On our ball launcher a knob changes how far the head sweeps, and the timing must not shift when it does. Your part links the knob's peg to the sweep's connecting link.

All sizes are from the axis of the drum that carries the part. Two parallel rails, 14 mm long and centred on the axis, have facing grooves 2.48 mm high. The groove floors are 22.2 mm apart and the rails' inner faces 18 mm. The knob moves a 3 mm peg round a circle of 5.5 mm radius, through half a turn. The link hangs below on an M3 screw, its middle 3.7 mm under your part, with a spacer 6 mm across between them. The screw must travel from the axis to 11 mm out, along the line midway between the rails.

In a stall the drum turns with 0.4 N m. Square to the rails, the link then pulls with 36 N when the screw is 11 mm out and with 73 N at 5.5 mm, and with more nearer the axis or when it lies more nearly along the rails. Nothing may reach more than 21 mm from the axis. Greased, indoors; 3,000 a year.

The peg moves in a circle, but the link's screw may move only along one line. A plate with a cross slot does this: the peg slides across in the slot and pushes the plate along the rails. The plate's centre moves 5.5 mm each way. With the screw 5.5 mm from the slot, it runs from 0 to 11 mm.

The plate is 20 x 22 mm, cut by laser from 2.28 mm galvanised steel. That leaves 0.2 mm of play in the grooves' height and 0.1 mm at each side. At either end of its travel, 11.5 mm of its length is still between the rails. Its corners stay within 19 mm of the axis.

The slot is 3.2 mm wide and 14.8 mm long, so the peg never reaches its ends. The M3 thread is tapped straight into the plate; 2.28 mm gives more than four turns, about 10 mm² in shear, which at 150 N/mm² hold 1,500 N along the screw. The link pulls across it, 3.7 mm below the plate, and so tips it about the spacer's rim, 3 mm from the screw's axis: 73 N at the link load the thread with 73 x 3.7 / 3 = 90 N. The thread is ample for that, and for the several times higher pulls of a small sweep. Tumbling takes off the burrs that would scrape the rails.

The model, in build123d:

```python
"""Crank slide. Carries the link's pin along one radius of the drum, so that the sweep's width changes and its timing doesn't.

The origin is the slot's centre on the plate's underside; the peg moves it up to 5.5 mm either way from the drum's axis.
"""

import math
from typing import NamedTuple
from build123d import *

DRAFT = 1.0
CHASSIS_T = 2.28
ECCENTRIC = 5.5
CRANK_PEG_D = 3
SLIDE_SIZE = (20, 22)
SLIDE_PLAY = 0.1


class Drilled(NamedTuple):
    """A hole that is drilled in a jig; a tapped one is drawn at its thread's diameter."""

    at: tuple
    along: tuple
    d: float
    depth: float
    tapped: bool = False
    sunk: float = 0  # across its countersink


def outline(corners, inset=0):
    """A face through corners (x, y) or (x, y, radius), drawn in by inset all round."""
    if sum(a[0] * b[1] - a[1] * b[0] for a, b in zip(corners, [*corners[1:], corners[0]])) < 0:
        corners = corners[::-1]
    points, bends, edges = [Vector(*c[:2]) for c in corners], [], []
    for k, corner in enumerate(corners):
        come, go = (points[k] - points[k - 1]).normalized(), (points[(k + 1) % len(points)] - points[k]).normalized()
        turn = math.atan2(come.cross(go).Z, come.dot(go))
        inward = Vector(-come.Y - go.Y, come.X + go.X).normalized()
        tip = points[k] + inward * (inset / math.cos(turn / 2))
        r = max(corner[2] - math.copysign(1, turn) * inset, 0) if len(corner) > 2 else 0
        leg = r * math.tan(abs(turn) / 2)
        bends.append((tip - come * leg, tip + inward * math.copysign(r / math.cos(turn / 2) - r, turn), tip + go * leg))
    for before, (start, middle, end) in zip([bends[-1], *bends], bends):
        if (start - before[2]).length > 1e-6:
            edges.append(Edge.make_line(before[2], start))
        if (end - start).length > 1e-6:
            edges.append(Edge.make_three_point_arc(start, middle, end))
    return Face(Wire(edges))


def oblong(x0, x1, y0, y1, r=0):
    return outline([(x0, y0, r), (x1, y0, r), (x1, y1, r), (x0, y1, r)])


def prism(sketch, z0, z1, draft=DRAFT, edge=0):
    """The sketch extruded from z0 to z1, narrowing by draft, its far edge rounded."""
    with BuildPart() as block:
        extrude(sketch, amount=abs(z1 - z0), dir=(0, 0, 1), taper=draft)
        if edge:
            fillet(block.faces().sort_by(Axis.Z)[-1].edges(), edge)
    return Pos(0, 0, z0) * (block.part if z1 > z0 else block.part.mirror(Plane.XY))


def pad(sketch, z0, z1, draft=DRAFT, edge=0):
    add(prism(sketch, z0, z1, draft, edge))


def pocket(sketch, z0, z1, draft=DRAFT, edge=0):
    add(prism(sketch, z0, z1, draft, edge), mode=Mode.SUBTRACT)


def rod(d, start, way, length):
    return Solid.make_cylinder(d / 2, length, Plane(start, z_dir=way))


def drill(listed):
    add([rod(h.d, Vector(h.at) - Vector(h.along), h.along, h.depth + 1) for h in listed], mode=Mode.SUBTRACT)
    for h in listed:
        if h.sunk:
            add(Solid.make_cone(h.sunk / 2 + 0.5, 0, h.sunk / 2 + 0.5, Plane(Vector(h.at) - Vector(h.along) / 2, z_dir=h.along)), mode=Mode.SUBTRACT)


SLIDE_HOLES = [Drilled((ECCENTRIC, 0, CHASSIS_T), (0, 0, -1), 3, CHASSIS_T + 5, True)]
drilled = True

(long, wide), r = SLIDE_SIZE, CRANK_PEG_D / 2 + SLIDE_PLAY
with BuildPart() as slide:
    pad(oblong(-long / 2, long / 2, -wide / 2, wide / 2, 2), 0, CHASSIS_T, 0)
    pocket(oblong(-r, r, -ECCENTRIC - r - 0.3, ECCENTRIC + r + 0.3, r), 0, CHASSIS_T, 0)
    if drilled:
        drill(SLIDE_HOLES)

result = slide.part
```
